Three coils are joined in delta across their front faces. This link runs from the bottom terminal of one coil to the top terminal of the next.

- From the lower terminal, the upper one lies 410 across and 500 up, in the same plane.
- Each terminal is a flat copper face, 20 across, tapped M10. The coil's surface lies 30 behind it.
- Each coil may stand 2 mm off its place.
- Current: 10.5 A continuous, 262 A for 2 s in a short circuit.
- The link is live at 10 kV and supports itself; an insulating sleeve is shrunk over its round or flat length.
- Indoor air. 600 a year.

The current would need only a thin wire; stiffness and a smooth surface at 10 kV decide the section. A copper tube 16 × 2 has no sharp edges. It is about 17 times as stiff as a 24 × 4 flat bar on its weak side (2,199 against 128 mm⁴). Its 88 mm² carries the short circuit at 3 A/mm².

The terminals are 647 apart on the slant and lie in one plane, so the tube stays straight, 24 clear of the coil's surface.

Each end is pressed flat to 24 wide, which gives a solid palm for the bolt. The palm is drawn 4 thick, but the tube's 88 mm² makes it only about 3.7 at that width, which is still ample for the current. The drawn thickness must be changed to 3.7. The palms have slots 10.5 wide with 4 of travel, so the two ends together take up the coils' scatter.

The link is tinned. Two 3 mm cross holes, 180 from the bolts, drain the bath, and the sleeve covers them.

CAD program (CadQuery, mm):

```python
"""Short link."""

from math import hypot
import cadquery as cq

SIDES = (-1, 1)
WASHER = {4: (4.3, 9, 0.8), 6: (6.4, 12, 1.6), 8: (8.4, 16, 1.6), 10: (10.5, 20, 2), 12: (13, 24, 2.5)}
LIMB_PITCH = 410
TERMINAL_Z = 250
TUBE_D = 16
TUBE_WALL = 2
TUBE_FLAT_L = 32
TUBE_END = 16
LINK_SLOT = 4
TUBE_FLAT_W, TUBE_FLAT_T, TUBE_TAPER, TUBE_END_R, TUBE_EDGE_R = 24, 2 * TUBE_WALL, 1.2 * TUBE_D, 13, 0.5
SHORT_SPAN = hypot(LIMB_PITCH, 2 * TERMINAL_Z)
VENT_D, VENT_AT = 3, 180  # from each bolt hole: they drain the tin bath, and the sleeve shuts them


def round_end(span):
    """Where a link is round again, from its middle."""
    return span / 2 + TUBE_END - TUBE_FLAT_L - TUBE_TAPER


def link_tube(span, outside, bore):
    """The round length of a delta link along x."""
    end = round_end(span)
    return cq.Workplane("YZ", origin=(-end, 0, 0)).circle(outside / 2).circle(bore / 2).extrude(2 * end)


def rounded_rect(width, height, radius):
    return cq.Sketch().rect(width, height).vertices().fillet(radius)


def taper(distance):
    """Where a link runs from round to flat, along z; distance is that of the skin from the tube's outside."""
    across = TUBE_D + 2 * distance
    round_section = rounded_rect(across + 0.1, across + 0.1, across / 2)
    flat_section = rounded_rect(
        TUBE_FLAT_W + 2 * distance, max(TUBE_FLAT_T + 2 * distance, 0.3), max(TUBE_EDGE_R + distance, 0.1)
    )
    return (
        cq.Workplane("XY")
        .placeSketch(round_section, flat_section.moved(cq.Location(cq.Vector(0, 0, TUBE_TAPER))))
        .loft(ruled=True)
    )


def pressed_end():
    """A tube's end pressed shut, slotted and rounded, along z from where the tube is round."""
    flat = (
        cq.Workplane("XY", origin=(0, 0, TUBE_TAPER))
        .placeSketch(rounded_rect(TUBE_FLAT_W, TUBE_FLAT_T, TUBE_EDGE_R))
        .extrude(TUBE_FLAT_L)
    )
    bolt_z = TUBE_TAPER + TUBE_FLAT_L - TUBE_END
    round_plane = cq.Workplane("XZ", origin=(0, 0, bolt_z + LINK_SLOT / 2))
    waste = (
        round_plane.center(0, TUBE_FLAT_L / 2)
        .rect(2 * TUBE_FLAT_W, TUBE_FLAT_L)
        .extrude(TUBE_FLAT_T, both=True)
        .cut(round_plane.circle(TUBE_END_R).extrude(2 * TUBE_FLAT_T, both=True))
    )
    slot = (
        cq.Workplane("XZ", origin=(0, 0, bolt_z))
        .slot2D(LINK_SLOT + WASHER[10][0], WASHER[10][0], 90)  # lug M10
        .extrude(TUBE_FLAT_T, both=True)
    )
    return taper(0).cut(taper(-TUBE_WALL)).union(flat).cut(waste).cut(slot)


def with_ends(span, tube, end):
    link = tube
    for s in SIDES:
        plane = cq.Plane(origin=(s * round_end(span), 0, 0), xDir=(0, 1, 0), normal=(s, 0, 0))
        link = link.union(cq.Workplane(obj=end.val().moved(plane.location)))
    return link


span = SHORT_SPAN

vents = (
    cq.Workplane("XY")
    .rarray(span - 2 * VENT_AT, 1, 2, 1)
    .circle(VENT_D / 2)
    .extrude(TUBE_D, both=True)
)
link = with_ends(span, link_tube(span, TUBE_D, TUBE_D - 2 * TUBE_WALL), pressed_end()).cut(vents)

result = link
```
